- Job: closes a servo's gear room, carries the upper ends of its shafts and mounts the servo. 100,000 a year.
- Datum: middle of the 40.5 x 20.2 mm body, z = 0 at the joint with the deck below.
- Mounting at z = 0: four 4.4 mm rubber bushes on 49 x 9.6 mm.
- Bearing 6 x 10 x 3 at x -10.1, z 8.8 to 11.8, loaded with 120 N sideways. A 5.9 mm spline passes out above it.
- Two flanged bushes, 3.4 mm body, at x 0.9 and 9.9, flange seats at z 9.
- Gears inside: 17.4 mm across at x -10.1 up to z 5; 14.8 mm at x 0.9 up to z 8.4.
- A 2 mm stop pin on the output gear, 6 mm radius, z 5 to 7.8, must be caught 95° either side of the lead end (-x) with 153 N.
- Deck has 1.7 mm ribbed holes at x -4.8 and 14.4, y 8.1, mouths at z -0.6.
- Four 2 mm thread-forming screws at ±17.85, ±7.7 reach z 5.6.
- Label 10.6 x 16.4 mm on top.

One moulding in PA6-GF30 combines the lugs, the shaft seats and the stops. It parts at the underside of the lugs, so everything inside draws straight down.

Side walls are 1.1 mm, which leaves the 17.4 mm gear about 0.3 mm each side. The bearing seat is 9.94 mm, a 0.06 mm press, inside a 12.4 mm ring. A rib joins that ring to both bush bosses so the three seats hold together under load. The spline leaves through a 6.3 mm hole.

The stop posts hang from the roof and run into the side walls, which help them resist 153 N. They are cored at 1.5 mm to avoid a thick lump, and each has a round cradle that spreads the pin's contact.

Two 1.5 mm pegs reach 2.4 mm below the joint and set the seats over the deck's. The lugs are 2.8 mm thick with a sloping rib at the root, and 2.6 mm slots let the rubber bushes push in from the ends. Screw pilots taper from 1.7 mm.

The part in build123d (millimetres):

```python
"""Top cover. Here z = 0 is the underside of the whole servo, so the joint with the deck, the brief's z = 0, lies at z = 28.2."""

import math
from collections import namedtuple
from build123d import *

LENGTH, WIDTH, CORNER = 40.5, 20.2, 0.5
DECK_TOP = 28.2
SHOULDER = 37.8
PLATFORM_TOP = 39.7
FRAME_TOP = 40.3
BOSS_TOP = 40.8
CAP_TOP = 41
WALL, COVER_WALL, RIB = 1.2, 1.1, 0.8
DRAFT = 0.5
INNER_DRAFT = 1
EDGE, LEAD_IN = 0.2, 0.3
INNER_R = 0.35  # inside corners of the mouldings
SCREW_INSET, SCREW_BOSS_R, PILOT_BOSS_R = 2.4, 2, 1.8
SCREW_X, SCREW_Y = LENGTH / 2 - SCREW_INSET, WIDTH / 2 - SCREW_INSET
SCREW_CLEAR_D, SCREW_PILOT_D = 2.25, 1.7
DOWEL_XS = (-4.8, 14.4)
DOWEL_Y = 8.1
DOWEL_D = 1.5
DOWEL_L = 2.4
Gear = namedtuple("Gear", "module teeth shift backlash pressure_angle", defaults=(20,))
SHIFT, PINION_LASH, WHEEL_LASH = 0.3, 0.01, 0.05  # the anodised skin takes up 0.025, which leaves each mesh 0.035 of backlash
OUTPUT_PRESSURE_ANGLE = 25  # stouter teeth where a knock on the horn arrives
PINION_1, WHEEL_2 = Gear(0.3, 12, SHIFT, PINION_LASH), Gear(0.3, 48, -SHIFT, WHEEL_LASH)
PINION_3, OUTPUT_WHEEL = Gear(0.4, 13, SHIFT, PINION_LASH, OUTPUT_PRESSURE_ANGLE), Gear(0.4, 42, -SHIFT, WHEEL_LASH, OUTPUT_PRESSURE_ANGLE)


def centres(pinion, wheel):
    return pinion.module * (pinion.teeth + wheel.teeth) / 2


OUTPUT_X = -10.1
CENTRE_X = OUTPUT_X + centres(PINION_3, OUTPUT_WHEEL)  # gears 1 and 3
SECOND_X = CENTRE_X + centres(PINION_1, WHEEL_2)  # gear 2
STOP_ANGLE = 95
FLOOR_TOP = 24.2
BUSH_D = 3.4
BUSH_L = 1.8
BUSH_FLANGE_T = 0.3
BUSH_BOSS_D = 5.4
PINION_1_L = 3.4
PINION_3_L = 8.8
PROUD = 0.1
END_PLAY = 0.2
GEAR_1_Z = FLOOR_TOP + BUSH_FLANGE_T
GEAR_3_Z = GEAR_1_Z + PINION_1_L
GEAR_TOP = GEAR_3_Z + PINION_3_L
COVER_BOSS_Z = GEAR_TOP + END_PLAY + BUSH_FLANGE_T
Bearing = namedtuple("Bearing", "bore outside width")
UPPER = Bearing(6, 10, 3)
OUTPUT_Z = 26.2
SHAFT_TOP = 10.6
RELIEF_H = 0.2
STOP_R = 6
STOP_PIN_D = 2
COVER_GRIP = 0.06
BEARING_PLAY = 0.2
UPPER_Z = OUTPUT_Z + SHAFT_TOP + BEARING_PLAY
COVER_SEAT_D = UPPER.outside - COVER_GRIP
LUG_SPAN, LUG_T, LUG_CORNER, SLOT_BLEND = 56.5, 2.8, 2, 0.6
MOUNT_X, MOUNT_Y, MOUNT_D, MOUNT_SLOT = 49, 9.6, 4.4, 2.6  # standard-size servo mount, for M3 screws in rubber bushes
LUG_RIB_L, LUG_RIB_H = 6.2, 1.5
EJECTOR_X, EJECTOR_D, EJECTOR_DEEP = 25.5, 2.4, 0.1  # shallow recess under each lug
PLATFORM_R, PLATFORM_W, BULGE_R = 9.95, 18.3, 7.15
FRAME_X0, FRAME_X1, BUMP_R = 1.4, 15, 2.4
LABEL_X, LABEL_L, LABEL_W, LABEL_R, LABEL_T, LABEL_PLAY = 8, 10.6, 16.4, 0.6, 0.2, 0.1
BOSS_D, CAP_D, SPLINE_HOLE = 13.4, 11.4, 6.3
SEAT_RING_D, SEAT_RELIEF_D = 12.4, 8.2
POST_L, POST_W, POST_Z, POST_CORE, CRADLE = 3.8, 4, 34, 1.5, 0.3  # hollow stop posts with a cradle for the pin
ON = (Align.CENTER, Align.CENTER, Align.MIN)
SIDES = (1, -1)
SCREWS = [(i * SCREW_X, j * SCREW_Y) for i in SIDES for j in SIDES]
DOWELS = [(x, DOWEL_Y) for x in DOWEL_XS]


def polar(radius, angle):
    return radius * math.cos(math.radians(angle)), radius * math.sin(math.radians(angle))


def lean(height, angle):
    return height * math.tan(math.radians(angle))


def level(z):
    return Plane.XY.offset(z)


def discs(z, d, *places):
    with BuildSketch(level(z)) as sketch:
        with Locations(*places):
            Circle(d / 2)
    return sketch.sketch


def bars(z, *rectangles):
    """Each rectangle: centre x, centre y, length, width."""
    with BuildSketch(level(z)) as sketch:
        for x, y, length, width in rectangles:
            with Locations((x, y)):
                Rectangle(length, width)
    return sketch.sketch


def drafted(outline, height, angle, edge=0):
    """An extrusion up or down whose sides lean in by the draft angle; edge rounds its far rim."""
    neutral = level(outline.vertices()[0].Z)
    with BuildPart() as feature:
        for face in outline.faces():
            with BuildPart() as prism:
                extrude(face, height, dir=(0, 0, 1))
                draft([side for side in prism.faces() if abs(side.normal_at().Z) < 0.5], neutral, math.copysign(angle, height))
        if edge:
            fillet(feature.edges().group_by(Axis.Z)[-1 if height > 0 else 0], edge)
    return feature.part


def case_outline(z, inset=0):
    with BuildSketch(level(z)) as sketch:
        RectangleRounded(LENGTH - 2 * inset, WIDTH - 2 * inset, CORNER)
    return sketch.sketch


def corner_squares(z, reach, radius):
    with BuildSketch(level(z)) as sketch:
        with GridLocations(LENGTH, WIDTH, 2, 2):
            RectangleRounded(2 * reach, 2 * reach, radius)
    return sketch.sketch


def room(z, wall, lips=(), reach=SCREW_INSET + SCREW_BOSS_R, radius=SCREW_BOSS_R):
    """The inside of a moulded section, less its corner bosses and the pads that its lips stand on."""
    with BuildSketch(level(z)) as sketch:
        Rectangle(LENGTH - 2 * wall, WIDTH - 2 * wall)
        add(corner_squares(0, reach, radius), mode=Mode.SUBTRACT)
        for x, y, length, width in lips:
            at_end = abs(x) > SCREW_X
            with Locations((x + math.copysign(wall, x) / 2, y) if at_end else (x, y + math.copysign(wall, y) / 2)):
                Rectangle(length + wall * at_end, width + wall * (not at_end), mode=Mode.SUBTRACT)
    return sketch.sketch


def platform_outline(z, inset=0):
    with BuildSketch(level(z)) as sketch:
        with Locations((OUTPUT_X, 0)):
            Circle(PLATFORM_R - inset - (EDGE if inset else 0))  # inside, it keeps within the gear room's rounded corner
            Rectangle(FRAME_X1 - OUTPUT_X - inset, PLATFORM_W - 2 * inset, align=(Align.MIN, Align.CENTER))
        with Locations((SECOND_X, 0)):
            Circle(BULGE_R - inset)
        fillet(sketch.vertices().filter_by_position(Axis.X, OUTPUT_X + 1, FRAME_X1 + 0.1), CORNER)
    return sketch.sketch


foot = SHOULDER - 0.6  # the terraces grow from inside the shoulder
seat_top = UPPER_Z + UPPER.width
ceiling = PLATFORM_TOP - WALL
pins = (CENTRE_X, 0), (SECOND_X, 0)
with BuildPart() as cover:
    add(drafted(case_outline(DECK_TOP), SHOULDER - DECK_TOP, DRAFT, LEAD_IN))
    with BuildSketch(level(DECK_TOP)) as lugs:
        RectangleRounded(LUG_SPAN, WIDTH, LUG_CORNER)
        with GridLocations(MOUNT_X, MOUNT_Y, 2, 2):
            Circle(MOUNT_D / 2, mode=Mode.SUBTRACT)
        with GridLocations(LUG_SPAN, MOUNT_Y, 2, 2):
            Rectangle(LUG_SPAN - MOUNT_X, MOUNT_SLOT, mode=Mode.SUBTRACT)
        fillet([corner for corner in lugs.vertices() if MOUNT_X / 2 < abs(corner.X) < (MOUNT_X + MOUNT_D) / 2 and abs(corner.Y) < MOUNT_Y / 2 + MOUNT_D / 2], SLOT_BLEND)
    add(drafted(lugs.sketch, LUG_T, DRAFT, EDGE))
    with BuildSketch(Plane.XZ) as ribs:
        root, top = LENGTH / 2 - 0.2, DECK_TOP + LUG_T
        Polygon((root, top), (root + LUG_RIB_L, top), (root, top + LUG_RIB_H), align=None)
        mirror(about=Plane.YZ)
    extrude(ribs.sketch, RIB / 2, both=True)
    extrude(discs(DECK_TOP, EJECTOR_D, (EJECTOR_X, 0), (-EJECTOR_X, 0)), EJECTOR_DEEP, mode=Mode.SUBTRACT)

    add(drafted(platform_outline(foot), PLATFORM_TOP - foot, INNER_DRAFT, EDGE))
    with BuildSketch(level(foot)) as frame:
        with Locations((FRAME_X0, 0)):
            RectangleRounded(FRAME_X1 - FRAME_X0, PLATFORM_W, CORNER, align=(Align.MIN, Align.CENTER))
            Circle(BUMP_R)
        fillet(frame.vertices().filter_by_position(Axis.Y, -BUMP_R - 0.1, BUMP_R + 0.1).filter_by_position(Axis.X, FRAME_X0 - 0.1, FRAME_X0 + 0.1), LEAD_IN)
    add(drafted(frame.sketch, FRAME_TOP - foot, INNER_DRAFT, EDGE))
    add(drafted(discs(foot, BOSS_D, (OUTPUT_X, 0)), BOSS_TOP - foot, INNER_DRAFT, EDGE))
    add(drafted(discs(foot, CAP_D, (OUTPUT_X, 0)), CAP_TOP - foot, INNER_DRAFT, EDGE / 2))
    with BuildSketch(level(FRAME_TOP)) as recess:
        with Locations((LABEL_X, 0)):
            RectangleRounded(LABEL_L + 2 * LABEL_PLAY, LABEL_W + 2 * LABEL_PLAY, LABEL_R + LABEL_PLAY)
    extrude(recess.sketch, -LABEL_T, mode=Mode.SUBTRACT)

    # the gear room
    add(drafted(room(DECK_TOP, COVER_WALL, (), SCREW_INSET + PILOT_BOSS_R, PILOT_BOSS_R), SHOULDER - WALL - DECK_TOP, DRAFT, INNER_R), mode=Mode.SUBTRACT)
    add(drafted(platform_outline(SHOULDER - WALL, WALL), PLATFORM_TOP - SHOULDER, INNER_DRAFT, INNER_R), mode=Mode.SUBTRACT)
    add(drafted(bars(ceiling, (LABEL_X, 0, LABEL_L, LABEL_W - 2 * RIB)), FRAME_TOP - LABEL_T - PLATFORM_TOP, INNER_DRAFT), mode=Mode.SUBTRACT)
    hang = ceiling + WALL / 2
    add(drafted(discs(hang, SEAT_RING_D, (OUTPUT_X, 0)) + discs(hang, BUSH_BOSS_D, *pins), COVER_BOSS_Z - hang, INNER_DRAFT))
    add(drafted(bars(hang, ((OUTPUT_X + SECOND_X) / 2, 0, SECOND_X - OUTPUT_X, RIB + 0.1)), COVER_BOSS_Z + LEAD_IN - hang, INNER_DRAFT))
    stop_x, stop_y = OUTPUT_X - polar(STOP_R, STOP_ANGLE)[0], polar(STOP_R, STOP_ANGLE)[1]
    post_x, post_y = stop_x + STOP_PIN_D / 2 - CRADLE + POST_L / 2, PLATFORM_W / 2 - 0.1 - POST_W / 2
    add(drafted(bars(hang, *[(post_x, side * post_y, POST_L, POST_W) for side in SIDES]), POST_Z - hang, DRAFT))
    add(drafted(discs(POST_Z, POST_CORE, (post_x, post_y), (post_x, -post_y)), ceiling - POST_Z, DRAFT), mode=Mode.SUBTRACT)
    add(drafted(discs(POST_Z, STOP_PIN_D + 0.05, (stop_x, stop_y), (stop_x, -stop_y)), SHOULDER - WALL - POST_Z, DRAFT), mode=Mode.SUBTRACT)
    for (x, y), top in zip(DOWELS, (hang, foot)):  # each peg stands on a column that a web ties to the wall
        add(drafted(discs(DECK_TOP, DOWEL_D, (x, y)), top - DECK_TOP, -DRAFT))
        add(drafted(bars(DECK_TOP, (x, y + COVER_WALL / 2, RIB + 0.4, COVER_WALL)), foot - DECK_TOP, -DRAFT))
    extrude(discs(DECK_TOP, DOWEL_D, *DOWELS), -DOWEL_L)
    chamfer(cover.edges().group_by(Axis.Z)[0], LEAD_IN)
    with Locations((OUTPUT_X, 0, COVER_BOSS_Z)):
        Cylinder(COVER_SEAT_D / 2, seat_top - COVER_BOSS_Z, align=ON, mode=Mode.SUBTRACT)
        Cone(COVER_SEAT_D / 2 + LEAD_IN, COVER_SEAT_D / 2, LEAD_IN, align=ON, mode=Mode.SUBTRACT)
        Cylinder(SEAT_RELIEF_D / 2, seat_top + RELIEF_H - COVER_BOSS_Z, align=ON, mode=Mode.SUBTRACT)
        Cylinder(SPLINE_HOLE / 2, CAP_TOP - COVER_BOSS_Z, align=ON, mode=Mode.SUBTRACT)
    extrude(discs(COVER_BOSS_Z, BUSH_D, *pins), BUSH_L + PROUD, mode=Mode.SUBTRACT)
    with Locations(*[(x, y, DECK_TOP) for x, y in SCREWS]):
        deep = SHOULDER - WALL - DECK_TOP
        Cone(SCREW_PILOT_D / 2, SCREW_PILOT_D / 2 - lean(deep, DRAFT), deep, align=ON, mode=Mode.SUBTRACT)
        Cone(SCREW_CLEAR_D / 2, SCREW_PILOT_D / 2 - 0.1, 0.5, align=ON, mode=Mode.SUBTRACT)

result = cover.part
```
